On an underwater vehicle, a cylindrical motor can passes out through the rear end of a plastic hull skin. One part has to close the gap, hold the skin and carry a rubber mount.

Datum: the skin's rear edge on the can's axis; positive is aft.

- The can is 96 mm in diameter, powder-coated, with a 4 mm aluminium wall. It may not be drilled.
- The skin is two half shells, 136 mm outside and 3 mm thick. An M4 screw holds each, top and bottom, at −8 mm.
- The mount is 30 mm across with an M8 stud 10 mm long. It sits outboard at +18 mm, with its face 66 mm from the axis.
- Screws in the can at +63 mm must stay reachable.
- Load: 350 N at the mount in a snatched lift, in sea water.
- The part goes on from the can's front end, before the can joins the hull; a wider shroud blocks the rear.

Fifty are needed each year.

Everything here is round except the mount's seat, so I turn the ring from 6061 tube and mill one flat. Aluminium matches the can, which avoids a galvanic pair if the coating is scratched.

The bore is 96.4 mm, so the ring slides over the powder coat. Its front 16 mm is 129.9 mm across and fits inside the skin, with blind M4 holes for the two screws. Behind that it steps up to 136 mm, flush with the skin, and ends at +36 mm, well short of the can's screws.

The flat lies 66 mm from the axis and has a tapped M8 hole. About 18 mm of metal there takes the whole stud.

The can may not be drilled, so two M6 set screws, each 120° from the mount, press on it. They pull the bore against the can on the mount's side, where the load enters.

CAD program (CadQuery, mm):

```python
"""Tail ring. The origin is the skin's rear edge on the can's axis; z runs aft and x outboard to the mount, so here UP points aft and PORT outboard."""

import cadquery as cq

PORT = (1, 0, 0)
UP = (0, 0, 1)

WIDTH = 840
RAIL_D = 32
LOOP_X = (WIDTH - RAIL_D) / 2
UPRIGHT_T = 2
REAR_Y = 308
HANGER_T = 22
MOUNT_L = 25
CAN_D = 96
HULL_X = 290
HULL_R = 68
SKIN_T = 3
SKIN_REAR = 290
SKIN_LAP = 16
SKIN_SEAT = 2 * (HULL_R - SKIN_T) - 0.1
TAIL_RING_L, TAIL_RING_BORE = 36, CAN_D + 0.4  # it slides over the can's powder coat
RING_FLAT = LOOP_X - UPRIGHT_T / 2 - HANGER_T - MOUNT_L - HULL_X
HOLE_Z = REAR_Y - SKIN_REAR

# Blind tapped holes for the skin's screws
SKIN_HOLE_D, SKIN_HOLE_DEPTH, SKIN_HOLE_PITCH = 4, 10.5, 0.7
SKIN_HOLE_DRILL = round(SKIN_HOLE_D - SKIN_HOLE_PITCH + 0.01, 1)
SKIN_HOLE_DRILLED = SKIN_HOLE_DEPTH + 3 * SKIN_HOLE_PITCH

seat_r = SKIN_SEAT / 2
bore_r = TAIL_RING_BORE / 2

# Turned ring, with its chamfers and rounded rear edge in the half section
ring = (
    cq.Workplane("XZ")
    .moveTo(bore_r + 1, -SKIN_LAP)
    .lineTo(seat_r - 1, -SKIN_LAP)
    .lineTo(seat_r, -SKIN_LAP + 1)
    .lineTo(seat_r, 0.3)
    .lineTo(HULL_R, 0.3)
    .lineTo(HULL_R, TAIL_RING_L - 3)
    .tangentArcPoint((HULL_R - 3, TAIL_RING_L), relative=False)
    .lineTo(bore_r + 1, TAIL_RING_L)
    .lineTo(bore_r, TAIL_RING_L - 1)
    .lineTo(bore_r, -SKIN_LAP + 1)
    .close()
    .revolve(360, (0, 0, 0), (0, 1, 0))
)

# Flat for the mount
flat = cq.Workplane("XY", origin=(RING_FLAT, 0, 0)).box(
    HULL_R, 2 * HULL_R, TAIL_RING_L, centered=(False, True, False)
)
ring = ring.cut(flat)

# Skin holes, on either side
skin_hole = (
    cq.Workplane("XY", origin=(0, 0, -SKIN_LAP / 2))
    .polyline([
        (0, seat_r),
        (SKIN_HOLE_D / 2, seat_r),
        (SKIN_HOLE_D / 2, seat_r - SKIN_HOLE_DEPTH),
        (SKIN_HOLE_DRILL / 2, seat_r - SKIN_HOLE_DEPTH),
        (SKIN_HOLE_DRILL / 2, seat_r - SKIN_HOLE_DRILLED),
        (0, seat_r - SKIN_HOLE_DRILLED - 0.3 * SKIN_HOLE_DRILL),
    ])
    .close()
    .revolve(360, (0, 0, 0), (0, 1, 0))
)
ring = ring.cut(skin_hole).cut(skin_hole.mirror("XZ"))

# Mount hole, through the flat into the bore
mount_hole = (
    cq.Workplane(cq.Plane(origin=(RING_FLAT, 0, HOLE_Z), normal=PORT))
    .circle(8 / 2)
    .extrude(-(RING_FLAT - CAN_D / 2 + 0.2))
)
ring = ring.cut(mount_hole)

# Set screw holes
set_hole = (
    cq.Workplane(cq.Plane(origin=(HULL_R, 0, HOLE_Z), normal=PORT))
    .circle(6 / 2)
    .extrude(-(HULL_R - CAN_D / 2 + 0.1))
)
for angle in (120, 240):
    ring = ring.cut(set_hole.rotate((0, 0, 0), UP, angle))

result = ring
```
